Spatter and hands must be kept off the tilt motor of a welding positioner, which stands out from an upright plate. From the upright's face and the tilt axis, a round flange 230 mm across reaches 38 mm out and the motor, 130 square, reaches 203; its leads come up from below. Four M5 threads wait 14 mm from the upright, two on each side, 133.5 mm from the axis and 40 and 150 below it, and a flat sheet will close the far end. The motor's heat has to get out, and the yearly need is 200.

A tunnel of 1.5 mm sheet does this with one blank: laser cut, then rolled over the top at 131 mm inside radius. The sides run straight down to 180 mm below the axis, and the bottom stays open for the leads.

The sides stand 270 mm apart outside. Inside, that leaves 18 mm round the flange. The length is 278 mm, 75 past the motor.

Each side has eight slots of 55 x 6 mm, sixteen in all, about 52 cm² for air. They are drawn plain but pressed into louvres, against spatter, and lie in the flat sides, where the rolls do not distort them. But that puts them all 54 to 126 mm below the axis, while the motor's top is 65 above it, so they let cool air in, and alone would leave the warm air under the closed crown. Its way out is through the flat sheet for the far end. I ask that sheet's designer for eight such louvres, about 26 cm², in two columns 70 mm apart, with rows 34, 56, 78 and 100 mm above the axis; the upper two rows lie above the motor. The hood's 75 mm past the motor leave the air room to reach them. The sheet is a piece of its own, and the model below is the hood alone.

The screw holes are 6.6 mm for M5, which takes up what the welded threads on the upright are out of place. Edges are brushed by hand while the sheet is flat.

The part in build123d (millimetres):

```python
"""Motor hood. X runs across, Y up from the floor, and Z out from the upright's face; the tilt axis lies at X = 0, Y = 340."""

import math
from typing import NamedTuple
from build123d import *

GAUGE_16 = 1.52
PLATE_10 = 9.53
DRILL_POINT = 140
PITCH = {3: 0.5, 4: 0.7, 5: 0.8, 6: 1, 8: 1.25, 10: 1.5, 12: 1.75, 16: 2}
TAP_DRILL = {3: 2.5, 4: 3.3, 5: 4.2, 6: 5, 8: 6.8, 10: 8.5, 12: 10.2, 16: 14}
CLEAR = {3: 3.4, 4: 4.5, 5: 5.5, 6: 6.6, 8: 9, 10: 11, 12: 13.5, 16: 18}
TILT_Z = 340
HOOD_R, HOOD_L, HOOD_LOW = 135, 278, 160
HOOD_VENTS = (55, 22, 4, 250, (70, 208))
VENT_W = 6


class Holes(NamedTuple):
    """Holes that start on a plane and run against its normal. kind: "clear", "tap" or "ream"; sink: a counterbore's diameter and depth.
    lead: a countersink's depth; fine: a fine thread's pitch. In a jig, a blind hole is reamed down to the drill's point."""
    plane: Plane
    spots: list
    d: float
    depth: float
    kind: str = "clear"
    through: bool = False
    sink: tuple = None
    point: float = DRILL_POINT
    lead: float = 0
    fine: float = 0

    @property
    def pitch(self):
        return self.fine or PITCH[self.d]

    @property
    def drill(self):
        return {"clear": self.d, "tap": self.d - self.fine if self.fine else TAP_DRILL.get(self.d), "ream": self.d - (0.2 if self.d <= 13 else 0.5)}[self.kind]

    @property
    def drill_depth(self):
        return self.depth + (0 if self.through or self.kind == "clear" else 2 * self.pitch + 0.5 if self.kind == "tap" else 1.5 * (self.point == DRILL_POINT))

    @property
    def places(self):
        return [self.plane.location * Pos(u, v) for u, v in self.spots]

    @property
    def threads(self):
        ends = [[list(self.plane.from_local_coords((u, v, z))) for z in (0, -self.depth)] for u, v in self.spots]
        return [{"male": False, "d": self.d, "pitch": self.pitch, "from": a, "to": b} for a, b in ends]


def level(z, x=0, y=0, up=1):
    """A plane square to Z, facing up or down."""
    return Plane((x, y, z), (1, 0, 0), (0, 0, up))


def spun(profile, plane=Plane.XY):
    """The solid that a profile of (radius, height) points sweeps about the plane's normal. A third number is a fillet's radius."""
    face = Face(Wire.make_polygon([(p[0], 0, p[1]) for p in profile]))
    for r, z, radius in (p for p in profile if len(p) > 2):
        face = face.fillet_2d(radius, [min(face.vertices(), key=lambda v: math.hypot(v.X - r, v.Z - z))])
    return Solid.revolve(face, 360, Axis.Z).moved(plane.location)


def drill(*patterns):
    """Drills, counterbores, reams or taps each pattern in the part that is being built."""
    for h in patterns:
        top = [(0, 0.5), (h.sink[0] / 2, 0.5), (h.sink[0] / 2, -h.sink[1]), (h.d / 2, -h.sink[1])] if h.sink else [(0, 0.5), (h.d / 2, 0.5)]
        if h.lead:
            top = [(0, 0.5), (h.d / 2 + h.lead + 0.5, 0.5), (h.d / 2, -h.lead)]
        if h.through:
            end = [(h.d / 2, -h.depth - 0.5), (0, -h.depth - 0.5)]
        else:
            step = [(h.d / 2, -h.depth), (h.drill / 2, -h.depth)] if h.kind != "clear" else []
            end = [*dict.fromkeys([*step, (h.drill / 2, -h.drill_depth)]), (0, -h.drill_depth - h.drill / 2 / math.tan(math.radians(h.point / 2)))]
        hole = spun(top + end)
        add([hole.moved(place) for place in h.places], mode=Mode.SUBTRACT)


class Fold(NamedTuple):
    """Sheet bent along Z: the corners of its right-hand face, the thickness, the inside radius (a corner's third number, if it has one), and its two ends."""
    path: list
    t: float
    r: float
    z: tuple

    def runs(self):
        """Each flat as (start, end, heading), and each bend as (angle, inside radius); a positive angle turns left."""
        points = [Vector(p[0], p[1]) for p in self.path]
        ways = [(b - a).normalized() for a, b in zip(points, points[1:])]
        bends = [(math.degrees(math.atan2(u.cross(v).Z, u.dot(v))), (*p, self.r)[2]) for u, v, p in zip(ways, ways[1:], self.path[1:])]
        backs = [0, *((r + self.t * (a > 0)) * math.tan(math.radians(abs(a) / 2)) for a, r in bends), 0]
        return [(a + w * p, b - w * q, w) for a, b, w, p, q in zip(points, points[1:], ways, backs, backs[1:])], bends

    def solid(self):
        flats, _ = self.runs()
        sides = []
        for off in (0, self.t):
            ends = [[p + Vector(-w.Y, w.X) * off + Vector(0, 0, self.z[0]) for p in (a, b)] for a, b, w in flats]
            sides.append([Edge.make_line(*e) for e in ends] + [Edge.make_tangent_arc(e[1], f[2], g[0]) for e, f, g in zip(ends, flats, ends[1:])] + [ends[0][0], ends[-1][1]])
        caps = [Edge.make_line(sides[0][k], sides[1][k]) for k in (-1, -2)]
        return Solid.extrude(Face(Wire(sides[0][:-2] + sides[1][:-2] + caps)), (0, 0, self.z[1] - self.z[0]))


def louvres(plane, pattern):
    """Cuts two columns of vent slots through the sheet under the plane, in the part that is being built."""
    length, pitch, rows, height, columns = pattern
    with BuildSketch(plane) as slots:
        with Locations([(x, height) for x in columns]):
            with GridLocations(1, pitch, 1, rows):
                SlotOverall(length, VENT_W)
    extrude(slots.sketch, -GAUGE_16, mode=Mode.SUBTRACT)


LUG_SIZE = (24, 30)
LUG_TAP = Holes(level(PLATE_10, LUG_SIZE[0] / 2 + 2), [(0, 0)], 5, PLATE_10, "tap", True)
HOOD_LUGS = (190, 300)
HOOD_CORNERS = [(HOOD_R, TILT_Z + HOOD_R, HOOD_R - 4), (-HOOD_R, TILT_Z + HOOD_R, HOOD_R - 4)]
HOOD = Fold([(HOOD_R, HOOD_LOW), *HOOD_CORNERS, (-HOOD_R, HOOD_LOW)], GAUGE_16, 2, (0, HOOD_L))


def guard_side(side, half, y):
    """The plane of a guard's side at that height; its X points away from the upright."""
    return Plane((side * half, y, 0), (0, 0, 1), (side, 0, 0))


HOOD_SCREWS = [guard_side(side, HOOD_R, y) for y in HOOD_LUGS for side in (1, -1)]


def guard_holes(screws):
    return [Holes(plane, [(LUG_TAP.plane.origin.X, 0)], CLEAR[6], GAUGE_16, through=True) for plane in screws]


with BuildPart() as hood:
    add(HOOD.solid())
    for half in (HOOD_R, GAUGE_16 - HOOD_R):
        louvres(guard_side(-1, half, 0), HOOD_VENTS)
    drill(*guard_holes(HOOD_SCREWS))

result = hood.part
```
